Design the seal between a corrugated plastic conduit and the round neck of the fitting that it enters, on indoor busbar trunking. Dust and water jets must stay out, to IP55. No oil is present.
- Conduit: 34.5 mm across its ribs and 30.5 mm at the root of its grooves; each groove is 0.8 mm wide at the root and 1.6 mm at the mouth
- Neck: 34.8 mm bore, behind a lead-in cone 37.2 mm wide and 3.5 mm long
- The sealed groove lies 5.1 mm from the cone's wide end
- The seal goes on over the conduit's ribs by hand, then the neck is pushed over it
- A clamp nearby takes all pull and twist, but the conduit may lie against one side of the bore
- Each product has two such necks, and 10,000 products are made a year

A ring that sits in one groove of the conduit needs no other part to hold it. I compression mould it in EPDM, which stands water and warm air and meets no oil here.

The bore is 30.1 mm, so the ring grips the 30.5 mm root. Going on over the ribs it stretches 34.5 / 30.1, or 15%, which rubber takes easily. At its foot it is 0.8 mm wide, like the root of the groove, and so stands upright.

Outside it measures 35.7 mm, small enough to enter the 37.2 mm cone. Its 2.8 mm of height is pressed into about 2.15 mm, just over a fifth. With the conduit against one side of the bore, the far side is still squeezed by more than 0.4 mm.

Rubber keeps its volume, so it needs somewhere to go: the ring's section is 2.3 mm² in a space of about 2.7 mm². The rim narrows to a 0.5 mm sealing band, and the mould parts at the band's edge, so that no flash crosses it.

CAD program (build123d, mm):

```python
"""Conduit seal. Drawn free; the neck squeezes it by a fifth, and it fills 85% of its groove."""

from build123d import *

CONDUIT_D = 34.5
VALLEY = 0.8
RING_D = 35.7
RING_BORE = 30.1
RING_W = 0.9
RING_BAND = 0.5

with BuildPart() as seal:
    with BuildSketch(Plane.XZ):
        Polygon((RING_BORE / 2, 0), (RING_D / 2, 0), (RING_D / 2, RING_BAND / 2), (CONDUIT_D / 2, RING_W / 2), (RING_BORE / 2, VALLEY / 2), align=None)
        mirror(about=Plane.XZ)
    revolve()

result = seal.part
```
